Design the side member of a cloth-faced panel, 25 mm thick, for a folding indoor screen; 36,000 are needed a year. It spans the 1,662.9 mm between two moulded corners. Take the panel's outer edge and front face as datums. A hinge strip with a 7 mm round bead on a 1 mm web turns about an axis 5 mm from both, from in line with the panel to square with it, and slides in from the end. It must not pull out sideways. The corners' legs reach 28 mm into the space between 1 and 13 mm from the outer edge, and a 3.5 mm tapping screw enters each end 6 mm from the edge and 17 mm from the front. The board is 11.6 mm thick, centred in the depth, with its edge 15.5 mm from the outer edge. Elastic adhesive 1.5 mm thick joins the two along the middle metre. Someone may tug the upright outward with 100 N.

Every interface here runs the full length or sits in the ends, so one extruded section in 6063-T6 does the whole job. It is sawn and anodised, with nothing to drill.

The section is 22 x 25 mm with 1 mm walls. The hinge slot is 7.4 mm across in a 10 mm round, and open over a quarter so that the bead can swing 90 degrees. Its mouth is about 6.1 mm, narrower than the bead, and its lips stop the web at both ends of the swing.

The channel is 8 mm deep with its floor 14 mm from the outer edge. That leaves the 1.5 mm for adhesive and hides 6.5 mm of the board. Bonded there, the upright passes a tug to the board instead of bowing off it.

The screw port has a 3.1 mm bore, so the screw cuts its own thread. It is open on one side, which saves the die a second closed void.

CAD program (FreeCAD, mm):

```python
"""Upright. x = 0 is the panel's outer edge; y = 0 is the middle of its depth, with the front face at y = -12.5."""

from math import cos, radians, sin, tan
import FreeCAD as App
import Part
from FreeCAD import Vector

HEIGHT = 1803
DEPTH, UPRIGHT_FACE, RAIL_FACE, EDGE_R = 25, 22, 25, 3.5
WALL, TIP_R, CHANNEL = 1, 0.4, 8
SLOT_D, SLOT_IN = 7.4, 5  # keyhole slot for the hinge strip, and its centre from both faces
PORT_X, PORT_D, PORT_WALL, PORT_OPEN = 6, 3.1, 1.5, 60  # the upright's screw port
CORE_T, SKIN_T, CLOTH_T = 10, 0.4, 0.4  # rigid foam between paperboard skins
BOARD_PLAY = 0.8
PROUD = 0.5
WEB_T = 1
FOOT_T = 4
ARM_L = 80
ARM_SLOPE = 5
ARM_R = 16
BOSS_H = 20
SPACER_T = 6
WASHER_T = 0.5
CASTOR_H = 52
BOARD_T = CORE_T + 2 * (SKIN_T + CLOTH_T)
MOUTH = BOARD_T + BOARD_PLAY
ARCH = ARM_L * sin(radians(ARM_SLOPE)) + (2 * ARM_R + FOOT_T) * (1 - cos(radians(ARM_SLOPE)))
FRAME_Z = CASTOR_H + WASHER_T + BOSS_H + FOOT_T + ARCH + SPACER_T  # underside of the bottom rail
FRAME_H = HEIGHT - PROUD - FRAME_Z
UPRIGHT_L = FRAME_H - 2 * RAIL_FACE
INNER_W = DEPTH - 2 * WALL
SLOT_AT, PORT_AT = (SLOT_IN, SLOT_IN - DEPTH / 2), (PORT_X, SLOT_IN - WALL / 2)
Z = Vector(0, 0, 1)


def long_edges(body):
    return [e for e in body.Edges if abs(e.tangentAt(e.FirstParameter).z) > 0.99]


def sharp_corners(body):
    """The long edges at which a section's outline turns a corner."""
    outline = [e for e in body.Edges if e.CenterOfMass.z < 1e-4]

    def kinked(edge):
        corner = Vector(edge.CenterOfMass.x, edge.CenterOfMass.y, 0)
        a, b = [e.tangentAt(p) for e in outline for p in e.ParameterRange if (e.valueAt(p) - corner).Length < 1e-4]
        return a.cross(b).Length > 0.1

    return [e for e in long_edges(body) if kinked(e)]


def frame_section(face, length):
    """A hollow box with a lipped channel for the board; x runs from the outer edge toward the board."""
    box = Part.makeBox(face, DEPTH, length, Vector(0, -DEPTH / 2, 0))
    box = box.makeFillet(EDGE_R, long_edges(box))
    hollow = Part.makeBox(face - 2 * WALL, INNER_W, length, Vector(WALL, -INNER_W / 2, 0))
    hollow = hollow.makeFillet(EDGE_R - WALL, long_edges(hollow))
    web = Part.makeBox(WALL, DEPTH, length, Vector(face - CHANNEL - WALL, -DEPTH / 2, 0))
    mouth = Part.makeBox(CHANNEL, MOUTH, length, Vector(face - CHANNEL / 2, -MOUTH / 2, 0))
    return box.cut(hollow).fuse(web).cut(mouth).removeSplitter()


def screw_port(d, length):
    """A bore that is open toward +x."""
    flare = d * tan(radians(PORT_OPEN / 2))
    outline = Part.makePolygon([Vector(0, 0, 0), Vector(d, -flare, 0), Vector(d, flare, 0), Vector(0, 0, 0)])
    wedge = Part.Face(outline).extrude(Vector(0, 0, length))
    return Part.makeCylinder(d / 2, length).fuse(wedge)


def upright_section(length):
    # the slot's mouth is narrower than the bead, and its lips stop the web
    slot_mouth = Part.makeBox(
        SLOT_D, SLOT_D, length, Vector(SLOT_AT[0] + WEB_T / 2 - SLOT_D, SLOT_AT[1] + WEB_T / 2 - SLOT_D, 0)
    )
    slot = Part.makeCylinder(SLOT_IN, length).cut(Part.makeCylinder(SLOT_D / 2, length))
    # turned so that the cylinders' seams fall in the mouth
    slot.Placement = App.Placement(Vector(*SLOT_AT, 0), App.Rotation(Z, 225))
    slot = slot.cut(slot_mouth)

    rib_l = PORT_X - WALL / 2
    rib = Part.makeBox(rib_l, WALL, length, Vector(-rib_l, -WALL / 2, 0))
    port = Part.makeCylinder(PORT_D / 2 + PORT_WALL, length).fuse(rib).cut(screw_port(PORT_D, length))
    port = port.translated(Vector(*PORT_AT, 0))

    body = frame_section(UPRIGHT_FACE, length).cut(slot_mouth).fuse(slot).fuse(port).removeSplitter()
    return body.makeFillet(TIP_R, sharp_corners(body))


result = upright_section(UPRIGHT_L)
Part.show(result)
```
